The two fixed rails of a lift mast need a cross member near their foot, which also fastens the mast to the chassis. 100 a year.

Heights are above the floor, widths from the truck's centreline.

- The rails are steel channels. Their flanges face the chassis and reach from 260 to 312 on each side.
- The chassis has a pad on each side, 50 wide and 100 high, centred at 340 and at a height of 380. Each pad has two M16 threads, 25 above and below its centre.
- Between flange and pad there are 16 mm. Shims, nominally 4 mm, take part of that.
- The mast must be free to shift by 2 mm in any direction while it is set plumb.
- Each pad passes up to 8.6 kN, square to its face.
- Outside the rails the lowered carriage reaches up to 265, and the screws must be reachable above it.

The pads stand outside the rails, so the member has to run past both rails and end over the pads. A flat bar does this: 730 long and 120 high, 10 beyond each pad above and below.

Of the 16 mm, 4 belong to the shims, so the bar is 12 thick. Its free end is the critical place. The 8.6 kN act 28 mm beyond the rail's edge and make 241 N m. A section of 120 × 12 has 2,880 mm³ and bears 84 MPa, well within S355.

The four holes are 20 mm for M16 screws, which gives the 2 mm of float. The lower edge is at 320, so all the screws lie above the lowered carriage and outside the rails, where a driver reaches them.

The bar is laser-cut and welded to the flanges. Its holes are drilled afterwards, so that welding can't pull them out of place.

CAD program (CadQuery, mm):

```python
"""Lower tie, drawn flat: x runs across the truck from its centreline, y up from the bar's lower edge, which is 320 above the floor, and z from the flanges towards the chassis."""

import cadquery as cq

TIE_T = 12
LOWER_TIE = (320, 440)
PAD_Y = 340
PAD_W = 50
PAD_ZS = (380, 960)
PAD_PITCH = 50
TIE_HOLE = 20
SIDES = (-1, 1)

PAD_HOLES = [(s * PAD_Y, z + t * PAD_PITCH / 2) for s in SIDES for z in PAD_ZS for t in SIDES]
heights = LOWER_TIE
half = PAD_Y + PAD_W / 2
width = heights[1] - heights[0]

result = (
    cq.Workplane("XY")
    .center(0, width / 2)
    .rect(2 * half, width)
    .extrude(TIE_T)
    .edges("|Z")
    .fillet(5)
    .faces(">Z")
    .workplane(origin=(0, 0, 0))
    .pushPoints([(y, z - heights[0]) for y, z in PAD_HOLES if heights[0] < z < heights[1]])
    .hole(TIE_HOLE)
)
```
